On the elbow of a welding robot stands a post that holds the fibre bundle overhead. Heights count from its foot.

At the foot it is bolted to the back of an upright plate, 7.94 mm thick, that ends at 76. The plate has M6 clearance holes at 18 and 58, a reamed hole for a 6 mm dowel at 7 and a slot for another at 69. At the top, at 702, a plastic guide slips over it, with a round socket of 25.8 mm bore and 36 mm depth. One M6 bolt enters from the robot's right at 684; the plate is in front.

If the bundle snags, it pulls with 150 N from any side, about 30 mm above the top. The post rides on the arm, so weight counts. We build 200 robots a year.

A solid 25.4 mm bar of 6061-T6 fits the socket with 0.4 mm to spare and weighs just under 1 kg. A thin tube would be lighter but could not hold the blind threads and dowels.

The worst place is the foot, at the upper bolt. There 150 N × (702 + 30 − 58) mm gives 101 N m. With the flat and the threaded hole taken off, the section modulus is about 1,230 mm³, so the stress is near 80 MPa, well below the alloy's yield of about 240.

A round bar would touch the plate along a line and roll, so a flat 2.5 mm deep and 77 mm long is milled on it. Two M6 threads draw it to the plate, and two 6 mm dowels take sideways pull.

The bar is sawn to 702 mm, and the top thread is drilled through a jig, a quarter turn from the flat. Powder coating finishes it, with the flat, the dowel holes and all three threads masked.

CAD program (CadQuery, mm):

```python
"""Mast."""

import cadquery as cq

POINT = 0.3  # height of a 118 degree drill point, in diameters
PITCH = {6: 1}
TAP_DRILL = {6: 5}

BRACKET_TOP = 310
MAST_D = 25.4
MAST_FROM = 234
MAST_L = 702
MAST_SCREWS = (252, 292)
MAST_FLAT, MAST_PINS = 2.5, (241, 303)  # it lies on the bracket with a milled flat, and two dowels take the sideways load
GUIDE_SOCKET = 36


def cutter(d, depth, kind):
    """A tapped or reamed hole with its drill point, going down from the origin."""
    core = TAP_DRILL[d] if kind == "tap" else d - 0.2
    # How deep the drill's full diameter goes ahead of a tap or reamer.
    deep = depth + (3 * PITCH[d] if kind == "tap" else 1.5)
    return (
        cq.Workplane("XZ")
        .polyline([
            (0, 0),
            (d / 2, 0),
            (d / 2, -depth),
            (core / 2, -depth),
            (core / 2, -deep),
            (0, -deep - POINT * core),
        ])
        .close()
        .revolve(360, (0, 0, 0), (0, 1, 0))
        .val()
    )


def holes(face, d, depth, kind, spots=((0, 0),)):
    """Holes into a face, which is a workplane whose normal looks out of the metal."""
    tool = cutter(d, depth, kind)
    return face.pushPoints(spots).eachpoint(lambda loc: tool.moved(loc), True)


MAST_FACE = cq.Workplane("XZ", origin=(0, MAST_FLAT - MAST_D / 2, 0))
MAST_TOP_FACE = cq.Workplane("ZY", origin=(-MAST_D / 2, 0, MAST_L - GUIDE_SOCKET / 2))
MAST_FLAT_L = BRACKET_TOP + 1 - MAST_FROM

result = (
    cq.Workplane("XY")
    .circle(MAST_D / 2)
    .extrude(MAST_L)
    .cut(MAST_FACE.rect(2 * MAST_D, 2 * MAST_FLAT_L).extrude(40))
    .cut(holes(MAST_FACE, 6, 14, "tap", [(0, z - MAST_FROM) for z in MAST_SCREWS]))
    .cut(holes(MAST_FACE, 6, 9, "ream", [(0, z - MAST_FROM) for z in MAST_PINS]))
    .cut(holes(MAST_TOP_FACE, 6, 14, "tap"))
)
```
